Where the mains cord leaves the foot of a handheld sprayer it gets bent in every direction, thousands of times. We need a guard there, 100,000 a year.

The cord is 6.4 mm across, with a PVC jacket. It leaves square to the wall through a round hole of 10 mm in a seat 3.5 mm thick and 13 mm across. Take the seat's outer face as datum. The guard must reach at least five cord diameters, 32 mm, beyond that face. It has to stay in the hole when the cord is worked about, and go in by hand from outside before the cord is wired. The pull on the cord itself is taken further inside.

The guard should be stiff at the wall and soft at its end, so that the cord bends in a long curve and not at one point. I mould it in TPE and let it reach 36 mm, which is 5.6 cord diameters. It tapers from 13 mm across at the wall to 8.8 mm at the tip.

Six ring grooves, 1.8 mm wide and 4 mm apart, make it bend along its length.

It holds itself. A groove 3.5 mm wide and 10.2 mm across sits in the 10 mm hole with a slight squeeze. Outside it is a flange, 13 mm across; inside, a cone that swells from 9.6 to 11.8 mm. The cone's small end leads it in, and its back edge catches behind the seat.

The bore is 6.6 mm at the tip and opens to 7.4 mm inside, so the cord threads through easily. Two mould halves close round one core pin, which that slight taper lets go.

The model, in FreeCAD:

```python
"""Cord sleeve."""

import math

import FreeCAD as App
import Part
from FreeCAD import Vector

CORD_D = 6.4
SLEEVE_SEAT = 3.5
SLEEVE_L = 36

bore = CORD_D / 2 + 0.1

ORIGIN = Vector(0, 0, 0)
X_AXIS = Vector(1, 0, 0)

points = [
    (-6, bore + 0.4), (-6, 4.8), (-SLEEVE_SEAT, 5.9), (-SLEEVE_SEAT, 5.1), (0, 5.1), (0, 6.5),
    (2, 6.5), (2.5, 6.1), (SLEEVE_L, 4.4), (SLEEVE_L, bore),
]
profile = Part.makePolygon([Vector(x, y, 0) for x, y in points + points[:1]])
sleeve = Part.makeSolid(profile.revolve(ORIGIN, X_AXIS, 360))


def groove(x, y, width=1.8, height=2.4, r=0.5):
    """Ring around the X axis, its section centred on (x, y), with a rounded floor."""
    x0, x1 = x - width / 2, x + width / 2
    y0, y1 = y - height / 2, y + height / 2
    m = r * (1 - math.sqrt(0.5))
    section = Part.Wire([
        Part.makeLine(Vector(x0, y1, 0), Vector(x0, y0 + r, 0)),
        Part.Arc(Vector(x0, y0 + r, 0), Vector(x0 + m, y0 + m, 0), Vector(x0 + r, y0, 0)).toShape(),
        Part.makeLine(Vector(x0 + r, y0, 0), Vector(x1 - r, y0, 0)),
        Part.Arc(Vector(x1 - r, y0, 0), Vector(x1 - m, y0 + m, 0), Vector(x1, y0 + r, 0)).toShape(),
        Part.makeLine(Vector(x1, y0 + r, 0), Vector(x1, y1, 0)),
        Part.makeLine(Vector(x1, y1, 0), Vector(x0, y1, 0)),
    ])
    return Part.makeSolid(section.revolve(ORIGIN, X_AXIS, 360))


# grooves spread the bend along the guard
grooves = [groove(8 + 4 * k, 6.3 - 0.15 * k) for k in range(6)]

result = sleeve.cut(grooves)
Part.show(result)
```
